Both coils of our air conditioner, evaporator and condenser, are built from one U-shaped tube that carries R134a out through the fins and back. Seven go in one coil and eleven in the other, which makes 54,000 a year.

Datum: the left face of the fins, positive to the right.

- Fins fill 0 to 350 mm. A 1 mm end plate stands at each end.
- Fin collars and plate holes are 8.15 mm in bore. The two holes for one part are 25.4 mm apart.
- It is pushed in from the right, then must grip every collar and both plates for heat transfer and support.
- At the left, copper connecting tubes of 7.94 mm are brazed into its open ends. They enter 8 mm deep and stop at -3 mm.
- At the right, the nearest wall is at 384 mm.

The works test is 30 bar; a switch stops the compressor at 26 bar.

The tube must slide through 175 fins and then hold them tightly, so its size has to change after assembly. Soft copper allows that, and it brazes to the copper connecting tubes.

It starts as 7.94 x 0.4 mm tube, bent over a mandrel to a 12.7 mm radius. That is only 1.6 diameters, and an unsupported tube would flatten. With 0.21 mm of play it laces freely.

A bullet then expands the legs to 8.2 mm, 0.05 mm over the collars' bore. The full size begins just outside the left plate and ends 1 mm beyond the right one, so both plates are gripped and the bend is left alone.

The open ends are belled to 8.04 mm bore, 8 mm deep, which leaves 0.05 mm all round for filler. The wall there is 0.36 mm. At 30 bar the hoop stress is 3.0 x 8.04 / (2 x 0.36) = 34 MPa, against a tensile strength of about 220 MPa.

CAD program (CadQuery, mm):

```python
"""Hairpin. Once it is laced, a bullet expands its legs into the fins' collars and both end plates, and its ends are belled.

Here z runs to the right from the open ends; the fins' left face, the datum, is at z = 11.
"""

import cadquery as cq

SHEET = 1.0
TUBE, TUBE_WALL, TUBE_PITCH = 7.94, 0.4, 25.4
EXPANDED = 8.2
EXPANDED_WALL = 0.385
FIN_PITCH = 2
PACK_FINS = 25
PACKS = 7
COIL_LENGTH = PACKS * PACK_FINS * FIN_PITCH
TUBE_STUB = 11
HAIRPIN_STUB = 4
SOCKET = 8
HAIRPIN_LEG = TUBE_STUB + COIL_LENGTH + HAIRPIN_STUB
BRAZE_GAP, BELL_WALL, BELL_CONE = 0.05, 0.36, 1.5


def turned(*points):
    """Half a section in (radius, z), revolved about z."""
    return cq.Workplane("XZ").polyline(points).close().revolve(360, (0, 0, 0), (0, 1, 0))


def u_tube(start, leg):
    r = TUBE_PITCH / 2
    run = (
        cq.Workplane("XZ")
        .moveTo(-r, start)
        .lineTo(-r, leg)
        .threePointArc((0, leg + r), (r, leg))
        .lineTo(r, start)
    )
    return (
        cq.Workplane("XY", origin=(-r, 0, start))
        .circle(TUBE / 2)
        .circle(TUBE / 2 - TUBE_WALL)
        .sweep(run)
    )


socket, root, tight = TUBE / 2 + BRAZE_GAP, SOCKET + BELL_CONE, EXPANDED / 2
stroke = TUBE_STUB + COIL_LENGTH + 2 * SHEET
tube = u_tube(stroke + BELL_CONE, HAIRPIN_LEG)
leg = turned((socket, 0), (socket + BELL_WALL, 0), (socket + BELL_WALL, SOCKET), (tight, root), (tight, stroke), (TUBE / 2, stroke + BELL_CONE),
             (TUBE / 2 - TUBE_WALL, stroke + BELL_CONE), (tight - EXPANDED_WALL, stroke), (tight - EXPANDED_WALL, root), (socket, SOCKET))
for x in (-TUBE_PITCH / 2, TUBE_PITCH / 2):
    tube = tube.union(leg.translate((x, 0, 0)))

result = tube
```
